For service, a fitter pins a pallet lift's carriage to its tower. The pin goes through a tie of the tower and into a 10 mm end plate on an arm that stands out from a corner post of the carriage. This note is for the arm between post and plate.

From the post's outer face to the tie's inner face is 130 mm. The end plate, 60 x 60 mm, must stay 10 mm clear of the tie as the carriage travels. The pin is 20 mm thick and reaches 48 mm past the plate's inner face. It may sit up to 7 mm above or below the arm's axis. The post is 50 mm wide.

If the brake is released while a full pallet is aboard, the pin holds it up with 7.9 kN; with the deck empty, it holds it down with 6.9 kN. One per station: 40 a year.

The arm must be hollow, since the pin's end runs 48 mm into it. With 7 mm of play each way the pin needs 34 mm of height inside. A 50 x 50 x 6 box tube has 38 mm, and it is as wide as the post it is welded to.

Its length is what remains of the gap: 130 - 10 - 10 = 110 mm. The load acts at the end plate, about 115 mm from the post, so the weld end sees 7.9 x 0.115 = 0.9 kN·m. The tube's 11.8 cm³ brings that to about 77 MPa, a third of the yield of S235. I want that margin in a piece that people work under.

It is sawn square at both ends and has no holes of its own. The end plate covers its outer end but for the pin's slot, 35 mm high and 21 mm wide, and it is powder coated together with the carriage.

CAD program (FreeCAD, mm):

```python
"""Carriage lock arm."""

import FreeCAD as App
import Part
from FreeCAD import Vector

TIE = (50, 100, 3)
THICK_SQUARE = (50, 50, 6)
BOX_RAIL = (70, 70, 4)
PLATE = 10
LOCK_GAP = 10
SHAFT_W = 1950
SHAFT_RAIL_X = SHAFT_W / 2 - TIE[0] / 2 - BOX_RAIL[0]
GUIDE_GAP = 50
CAR_L = 2 * (SHAFT_RAIL_X - GUIDE_GAP - PLATE)

CAR_LOCK = (SHAFT_W - TIE[0] - CAR_L) / 2 - LOCK_GAP - PLATE
section = THICK_SQUARE
length = CAR_LOCK


def rounded_bar(w, h, radius):
    bar = Part.makeBox(length, w, h, Vector(-length / 2, -w / 2, -h / 2))
    corners = [e for e in bar.Edges if abs(e.CenterOfMass.x) < 0.001]
    return bar.makeFillet(radius, corners)


w, h, wall = section
piece = rounded_bar(w, h, 2 * wall).cut(rounded_bar(w - 2 * wall, h - 2 * wall, wall))

result = piece
Part.show(result)
```
